- Job: the moving finger of a robot's left hand; it closes on a soft 65 mm ball or small objects.
- Datum: the grip servo's shaft axis.
- Drive: a two-arm horn with M2 threads 6 mm to each side of the axis, and a screw head up to 4 mm across in the middle.
- Beside the horn, the servo's body and ears reach 11.4 mm from the axis towards the hand. The thumb must pass over them through 70 degrees.
- Opposite: three fixed fingers, 27 mm wide together, which end 63 mm from the axis.
- Rubber pads to carry: two of 6 x 19 mm side by side at the tip, 10 mm apart, and one more further in, set crosswise.
- Torque: 0.3 N m at stall.
- 2,000 a year, indoors.

At stall the tip, 62 mm out, pushes with 0.3 / 0.062 = 4.8 N. That is little enough for moulded ABS.

The horn lies at one edge of the hand, but the grip should be central. So a flat hub, 3.5 mm thick, screws to the horn, and a blade 20 mm wide stands across from it over the servo. The blade starts 13 mm from the axis, outside the servo's ears. There the hub is about 11 mm wide and sees 4.8 x 49 = 235 N mm, or 3 MPa. The blade alone is weaker. Just past the hub's end, 20 mm from the axis, it sees 4.8 x 42 = 202 N mm, or 5 MPa if its whole width shares the load. The hub holds only a 3.5 mm edge of it; if that edge took all the bending, it would see about 25 MPa, still below the 40 MPa or so at which ABS yields.

The blade is cranked. It bows away from the fingers, to 13 mm off the axis at 43 mm, which makes a hollow for the ball, then comes back at the tip. The last stretch is 20.8 mm long, and 20.5 mm at the edge away from the hub, for the pads. A slit parts it into two prongs, one for each pad.

The blade thins from 3.8 to 3.1 mm across its width. That is one degree of draft on each broad face, so the mould opens along the shaft axis. The blade's two narrow ends also run 20 mm along that axis, and without draft they would drag in the mould. So each slopes by the same degree, and lies 0.35 mm further in at the edge away from the hub. The slit needs a slide.

CAD program (CadQuery, mm):

```python
"""Left thumb. z = 0 is the outer face of its hub."""

import math
import cadquery as cq

M2_CLEAR = 2.3
DRAFT = math.tan(math.radians(1))
SMALL_HORN_HOLES = [(-6, 0), (6, 0)]
SMALL_HORN_EYE = 4.4
THUMB_DIMPLE = (-6.8, 17)
DOT_D = 2
THUMB_LINE, THUMB_T, THUMB_W, THUMB_HUB = [(-5.5, 13), (-7.5, 29), (-13, 43), (-4.5, 62)], 3.8, 20, 3.5  # from the grip axis


def moved_in(corners, inset):
    """Corners (x, y, radius) of an anticlockwise outline, with its sides moved inward."""
    count, out = len(corners), []
    for k, (x, y, radius) in enumerate(corners):
        here = cq.Vector(x, y)
        a = (here - cq.Vector(*corners[k - 1][:2])).normalized()
        b = (cq.Vector(*corners[(k + 1) % count][:2]) - here).normalized()
        turn = a.cross(b).z
        spot = here + (b - a) * (inset / turn)
        out.append((spot.x, spot.y, radius - math.copysign(inset, turn)))
    return out


def outline(corners, z=0):
    """A wire at height z with straight sides and rounded corners (x, y, radius)."""
    wire = cq.Workplane("XY", origin=(0, 0, z))
    for k, (x, y, radius) in enumerate(corners):
        here = cq.Vector(x, y)
        a, b = ((cq.Vector(*corners[i % len(corners)][:2]) - here).normalized() for i in (k - 1, k + 1))
        half = a.getAngle(b) / 2
        start = here + a * (radius / math.tan(half))
        middle = here + (a + b).normalized() * (radius * (1 / math.sin(half) - 1))
        end = here + b * (radius / math.tan(half))
        wire = wire.lineTo(start.x, start.y) if k else wire.moveTo(start.x, start.y)
        wire = wire.threePointArc((middle.x, middle.y), (end.x, end.y))
    return wire.close().val()


def band(line, thickness, radius, tip):
    """The corners of a strip bent along its middle line; radius is the inner one, tip rounds the ends."""
    points, sides = [cq.Vector(*p) for p in line], ([], [])
    ways = [(b - a).normalized() for a, b in zip(points, points[1:])]
    for k, here in enumerate(points):
        a, b = ways[max(k - 1, 0)], ways[min(k, len(ways) - 1)]
        across = cq.Vector(0, 0, 1).cross(a + b) * (thickness / 2 / (1 + a.dot(b)))
        for side, sign in zip(sides, (-1, 1)):
            spot = here + across * sign
            side.append((spot.x, spot.y, radius + thickness * (a.cross(b).z * sign < 0) if 0 < k < len(ways) else tip))
    return sides[0] + sides[1][::-1]


def drafted(corners, height):
    """A prism that has the outline at z = 0 and narrows toward its top."""
    top = moved_in(corners, height * DRAFT)
    return cq.Workplane(obj=cq.Solid.makeLoft([outline(corners), outline(top, height)], True))


def posts(spots, d, height, slope=DRAFT):
    """Drafted round posts, d across at z = 0 and widening upward."""
    post = cq.Solid.makeCone(d / 2, d / 2 + height * slope, height)
    return cq.Workplane("XY").pushPoints(spots).eachpoint(lambda loc: post.moved(loc))


def thumb_slit():
    """Parts the thumb's end into two prongs."""
    middle = THUMB_W / 2
    return (
        cq.Workplane("YZ", origin=(-18, 0, 0))
        .polyline([(47, middle - 1), (90, middle - 1.8), (90, middle + 1.8), (47, middle + 1)])
        .close()
        .extrude(36)
        .edges("|X and <Y")
        .fillet(0.9)
    )


def thumb_dimple():
    """Cores the knuckle, where the blade meets the hub."""
    return posts([THUMB_DIMPLE], DOT_D, 2.5, -DRAFT)


blade = drafted(band(THUMB_LINE, THUMB_T, 2, 1.2), THUMB_W)  # broad faces and narrow ends all have draft
hub = drafted([(-9.5, -5, 4), (9, -5, 4), (9, 4, 4), (-4, 20, 2), (-9.5, 20, 2)], THUMB_HUB)

result = (
    blade.union(hub)
    .cut(posts(SMALL_HORN_HOLES, M2_CLEAR, THUMB_HUB))
    .cut(posts([(0, 0)], SMALL_HORN_EYE, THUMB_HUB))
    .cut(thumb_slit())
    .cut(thumb_dimple())
)
```
